Two of these run across a tracked mower's chassis, 80 a year, and each takes a sliding track tube from either end. From the machine's middle, the chassis plates' outer faces are at 160 mm and the lift boxes' outer faces, where the part must end, at 270 mm; each track tube is 50 mm square with 1.5 mm pads underneath and on its front, and reaches in to 110 mm. M10 screws, in nuts welded under the part, clamp it upward at 195 and 245 mm, an M12 bolt crosses its centre line at 220 mm, and at worst the track pushes up with 3.2 kN per tube, 310 mm beyond the part's end.

Stock box tube of 60 × 60 × 4 mm has a 52 mm bore. The track tube with its pads measures 51.5 mm, which leaves 0.5 mm of play at nominal size. That is not sure in stock tube: its outside may be 0.6 mm under size, and it has a weld bead inside. It must be ordered with the bead removed, and the pads ground where a track tube doesn't slide in. One 540 mm length serves both sides and ties the chassis plates together.

The clamp screws hold the track tube outside the chassis plate, so the sleeve carries the whole moment there. The bending at the chassis plate is 3,190 × 420 / 14,500 mm³ = 92 MPa, well within S355.

Four 11 mm holes in the bottom wall let the clamp screws through. They press the tube against the roof, which puts its centre line 1 mm above the sleeve's. The 13.5 mm holes for the cross bolts are therefore drilled 1 mm high, close to the neutral axis, where they cost little strength.

The model, in build123d:

```python
"""Sleeve, drawn about its own middle: X points forward, Y up, and Z across the machine to the right. CROSS_Z and SLEEVE_Z are heights above the floor."""

from build123d import *

SIDES = (1, -1)  # the sleeve's two ends
X, Y, Z = Vector(1, 0, 0), Vector(0, 1, 0), Vector(0, 0, 1)
CLEAR = {3: 3.4, 4: 4.5, 5: 5.5, 6: 6.6, 8: 9, 10: 11, 12: 13.5, 14: 14.5}
CROSS_Z = 180
CROSS_TUBE = 50
WIDTH_BOLT_Y = 220
BOX_Y = 265
BOX_T = 5
SLEEVE, SLEEVE_WALL, CLAMP_Y = 60, 4, (195, 245)
SLEEVE_Z = CROSS_Z + CROSS_TUBE / 2 + SLEEVE_WALL - SLEEVE / 2


def place(point, way=Z, x_dir=None):
    """A place whose Z points along way."""
    return Location(Plane(Vector(point), z_dir=way, x_dir=x_dir or (Y if abs(Vector(way).normalized().X) > 0.999 else X - Vector(way) * (Vector(way).X / Vector(way).length ** 2))))


def outline(points, radius=0):
    """A flat face through corners (u, v), or (u, v, radius) where a corner has a radius of its own."""
    wire = Wire.make_polygon([p[:2] for p in points])
    face = Face(wire)
    for p in points:
        if r := p[2] if len(p) > 2 else radius:
            face = face.fillet_2d(r, [face.vertices().sort_by_distance((*p[:2], 0))[0]])
    return face if face.normal_at().Z > 0 else -face


def rod(a, b, d):
    a, b = Vector(a), Vector(b)
    return Solid.make_cylinder(d / 2, (b - a).length, Plane(place(a, b - a)))


def box_tube(w, h, wall):
    """The section of a cold-formed box tube."""
    return outline(corners_ring(w, h), 2 * wall).cut(outline(corners_ring(w - 2 * wall, h - 2 * wall), wall))


def corners_ring(w, h, centre=(0, 0)):
    return [(centre[0] + a * w / 2, centre[1] + b * h / 2) for a, b in ((-1, -1), (1, -1), (1, 1), (-1, 1))]


with BuildPart() as sleeve:
    extrude(box_tube(SLEEVE, SLEEVE, SLEEVE_WALL), BOX_Y + BOX_T, both=True)
    add([rod((0, -SLEEVE, side * y), (0, 0, side * y), CLEAR[10]) for side in SIDES for y in CLAMP_Y], mode=Mode.SUBTRACT)
    add([rod(*((u, CROSS_Z - SLEEVE_Z, side * WIDTH_BOLT_Y) for u in (-SLEEVE, SLEEVE)), CLEAR[12]) for side in SIDES], mode=Mode.SUBTRACT)

result = sleeve.part
```
